Design the toothed wheel that passes a servo motor's torque to an HTD 5M belt 15 mm wide, moving it 100 mm per turn. It is clamped from inside by a keyless bush, 22 mm in diameter and 26 mm long, that spreads in its bore. On each side a separate steel rim keeps the belt on: a flat disc 1 mm thick, 32.5 mm outside, with a 25.3 mm hole, which has to be fixed to the wheel for good. Torque peaks at 6.4 Nm, so the belt pulls with 400 N for moments, in both directions, at up to 4,500 rpm. Dust and splashes reach it. The year's need is 400.

A feed of 100 mm on a 5 mm pitch gives 20 teeth and an outside diameter of 30.7 mm. The grooves are 2.15 mm deep, so 2.2 mm of metal is left round the 22 mm bore. That thin wall has to stand the bush's spreading, which is one reason for steel.

The other is the rims. At each end the wheel has a 25 mm seat for its rim, and beyond it a thin lip that is turned straight and then spread to 26.4 mm over the disc. Mild steel takes that without cracking, and no screws are needed where there is no room for them.

The wheel is turned, and its grooves are milled from both ends with rounded tips, so the belt's teeth enter smoothly. Between the rims the face is 20.5 mm wide, which gives the belt 5.5 mm of play. Nickel plating keeps off rust.

CAD program (FreeCAD, mm):

```python
"""Pulley."""

from math import acos, cos, degrees, hypot, radians, sin

import FreeCAD as App
import Part
from FreeCAD import Vector

EDGE = 0.3


def polar(r, angle):
    return Vector(r * cos(radians(angle)), r * sin(radians(angle)), 0)


PULLEY_TEETH, PULLEY_D, GROOVE_R, GROOVE_DEPTH, TIP_R = 20, 30.7, 1.65, 2.15, 0.45
RIM_D = 32.5
RIM_T = 1
PULLEY_W = 20.5
PULLEY_BORE = 22
RIM_SEAT_D = 25
LIP_L = 1
LIP_D = 26.4


def corners(points):
    """A turned outline with its chamfers worked out, as (diameter, z)."""
    out = []
    for k, (d, z, *size) in enumerate(points):
        if not size:
            out.append((d, z))
            continue
        for d2, z2, *_ in (points[k - 1], points[(k + 1) % len(points)]):
            share = size[0] / hypot((d2 - d) / 2, z2 - z)
            out.append((d + (d2 - d) * share, z + (z2 - z) * share))
    return out


def half_section(points):
    outline = [Vector(d / 2, 0, z) for d, z in corners(points)]
    return Part.Face(Part.makePolygon(outline + outline[:1]))


def pulley_outline(staked):
    """From the front of the bore round to its rear, with stock left for the teeth. The lips that hold the rims are turned straight, and spread once the rims are on."""
    def end(face, way):
        length = LIP_L * (RIM_SEAT_D ** 2 - PULLEY_BORE ** 2) / (LIP_D ** 2 - PULLEY_BORE ** 2) if staked else LIP_L
        rim, tip = face + way * RIM_T, face + way * (RIM_T + length)
        lip = [(LIP_D, tip), (LIP_D, rim), (RIM_SEAT_D, rim)] if staked else [(RIM_SEAT_D, tip)]
        return [(PULLEY_BORE, tip, EDGE), *lip, (RIM_SEAT_D, face), (RIM_D, face)]
    return end(0, -1) + end(PULLEY_W, 1)[::-1]


GROOVE_AT, TIP_CENTRE = PULLEY_D / 2 - GROOVE_DEPTH + GROOVE_R, PULLEY_D / 2 - TIP_R
TIP_ANGLE = degrees(acos((GROOVE_AT ** 2 + TIP_CENTRE ** 2 - (GROOVE_R + TIP_R) ** 2) / (2 * GROOVE_AT * TIP_CENTRE)))


def groove_side():
    """One side of a groove that lies along x: its root, where root and tip radius meet, the middle of the tip radius, and where the tooth's land begins."""
    share = GROOVE_R / (GROOVE_R + TIP_R)
    centre = polar(TIP_CENTRE, TIP_ANGLE)
    root = Vector(GROOVE_AT - GROOVE_R, 0, 0)
    flank = Vector(GROOVE_AT + share * (centre.x - GROOVE_AT), share * centre.y, 0)
    land = polar(PULLEY_D / 2, TIP_ANGLE)
    outward = (flank - centre) + (land - centre)
    tip = centre + outward * (TIP_R / outward.Length)
    return root, flank, tip, land


def tooth_outline():
    """The belt grooves and the lands between them, all the way round."""
    root, flank, tip, land = groove_side()
    flank2, tip2, land2 = [Vector(p.x, -p.y, 0) for p in (flank, tip, land)]
    pitch = 360 / PULLEY_TEETH
    groove = [
        Part.Arc(land2, tip2, flank2).toShape(),
        Part.Arc(flank2, root, flank).toShape(),
        Part.Arc(flank, tip, land).toShape(),
        Part.Arc(land, polar(PULLEY_D / 2, pitch / 2), polar(PULLEY_D / 2, pitch - TIP_ANGLE)).toShape(),
    ]
    return Part.Wire([edge.rotated(Vector(0, 0, 0), Vector(0, 0, 1), k * pitch)
                      for k in range(PULLEY_TEETH) for edge in groove])


staked = True

wheel = half_section(pulley_outline(staked)).revolve(Vector(0, 0, 0), Vector(0, 0, 1), 360)

# The cutter runs out into the rim seats, clear of the lips
run_out = RIM_T / 2
cutter_l = PULLEY_W + 2 * run_out
teeth = Part.Face(tooth_outline()).extrude(Vector(0, 0, cutter_l))
cutter = Part.makeCylinder(RIM_D, cutter_l).cut(teeth)
cutter.translate(Vector(0, 0, -run_out))

result = wheel.cut(cutter)
Part.show(result)
```
